- Lower suspension arm of a 4.2 t bus, the same at all four wheels; 800 a year.
- Datum: middle of the pivot axis; x outboard, y along the axis, z up.
- Inboard it joins a steel pivot tube, 70 outside and 368 long.
- At (400, 0): a press-in ball joint with a 60 barrel, which needs at least 18 of seat length.
- On top: two damper lugs, x 240 to 300, y 40 to 96, with the damper's eye at (270, 68, 55); two anti-roll lugs, x 95 to 145, y 76 to 132.
- Underneath: a 15 thick stiffening rib, up to 55 deep, from (356, 18) to (42, 150).
- Loads at the ball: 17 kN up at full bump; 17 kN along y in braking.
- Outboard of the ball's centre, stay within 55 of it: the brake disc turns past, 76 away.
- Inboard of it, keep 10 clear of the rim, whose edge comes to (274, 116) and (265, -95) at full lock and full bump.
- Road spray and grit.

I make the arm as one flat plate of S355, 20 mm thick, laser-cut, with the ball joint's seat bored afterwards to 60. A forging would be lighter, but 800 a year hardly pays for its dies. The 20 mm also gives the joint its seat length.

At full bump the plate bends most at the damper: 17 kN x 130 mm is 2.2 kN m. About 180 mm of width is left there, so the stress averages near 185 MPa without the rib.

The rib is needed all the same, as the damper stands 68 mm to one side of the ball. It pushes with 17 x 400 / 270 = 25 kN, and the pivot takes the difference, 8 kN. The pivot's bushes are 288 mm apart, so the one on the +y side carries 8 / 2 + 25 x 68 / 288 = 10 kN. At x = 200 that bends the +y leg by up to 2 kN m. Its 80 mm of plate alone would see 375 MPa, and S355 of this thickness yields at 345. With the rib, 50 mm deep there, it is near 115 MPa.

Toward the pivot the plate widens to 340 mm, which turns the braking force into a pull in one leg and a push in the other. Between the legs little is carried, so I cut a window. It ends at x = 215, short of the damper lugs, and on the +y side it leaves a band for the anti-roll lugs and the rib.

The tip is rounded and stays within 54 mm of the ball's centre. Two 6.5 holes take the screws that hold the plate on the mill.

The model, in build123d:

```python
"""Lower wishbone."""

import math
from build123d import *

PIVOT_X = 395
BALL_X = 795
UPPER_BACK = 18
ARM_L, ARM_T, BALL_SEAT_D = BALL_X - PIVOT_X, 20, 60
PIVOT_TUBE_D = 70


def outline(corners, inset=0, z=0):
    """Lines and arcs round corners (x, y, radius) that run anticlockwise, drawn smaller by inset."""
    points = [Vector(c[0], c[1], z) for c in corners]
    runs = []
    for k, corner in enumerate(corners):
        into, out = (points[k] - points[k - 1]).normalized(), (points[(k + 1) % len(points)] - points[k]).normalized()
        turn = math.atan2(into.cross(out).Z, into.dot(out))
        left = Vector(-into.Y - out.Y, into.X + out.X).normalized()
        tip, hand = points[k] + left * (inset / math.cos(turn / 2)), math.copysign(1, turn)
        if len(corner) > 2 and corner[2]:
            radius = max(corner[2] - inset * hand, 1)
            leg = radius * abs(math.tan(turn / 2))
            runs.append([tip - into * leg, tip + left * (hand * radius * (1 / math.cos(turn / 2) - 1)), tip + out * leg])
        else:
            runs.append([tip])
    edges = []
    for run, following in zip(runs, runs[1:] + runs[:1]):
        edges += [Edge.make_three_point_arc(*run)] if len(run) == 3 else []
        edges += [Edge.make_line(run[-1], following[0])] if (run[-1] - following[0]).length > 1e-6 else []
    return edges


def rounded(corners, inset=0):
    return Face(Wire(outline(corners, inset)))


def plate(corners, thickness, holes=(), openings=()):
    """A flat piece about its middle plane; holes are (diameter, centres)."""
    with BuildPart() as part:
        with BuildSketch():
            add(rounded(corners))
            if openings:
                add([rounded(opening) for opening in openings], mode=Mode.SUBTRACT)
            for d, centres in holes:
                with Locations(*centres):
                    Circle(d / 2, mode=Mode.SUBTRACT)
        extrude(amount=thickness / 2, both=True)
    return part.part


BALL_SEATS = [(ARM_L, 0), (ARM_L, -UPPER_BACK)]
ARM_TIP = ARM_L + BALL_SEAT_D / 2 + 16
WISHBONE_CLAMPS = [(80, -125), (320, -25)]  # for the screws that hold it on the mill


def wishbone(seat, corners, *openings, holes=()):
    """Its edges keep 10 clear of the rim at full lock and travel."""
    root = PIVOT_TUBE_D / 2
    with BuildPart() as part:
        add(plate([(root, -170), (80, -170, 60), *corners, (root, 170)], ARM_T, [(BALL_SEAT_D, [seat]), (6.5, WISHBONE_CLAMPS), *holes], openings))
    return part.part


edge = [(262, -82, 100), (ARM_TIP, -36, 40), (ARM_TIP, 30, 42), (306, 102, 20), (250, 108, 100), (80, 170, 60)]

result = wishbone(BALL_SEATS[0], edge, [(70, -90, 20), (215, -30, 20), (215, 45, 20), (70, 65, 20)])
```
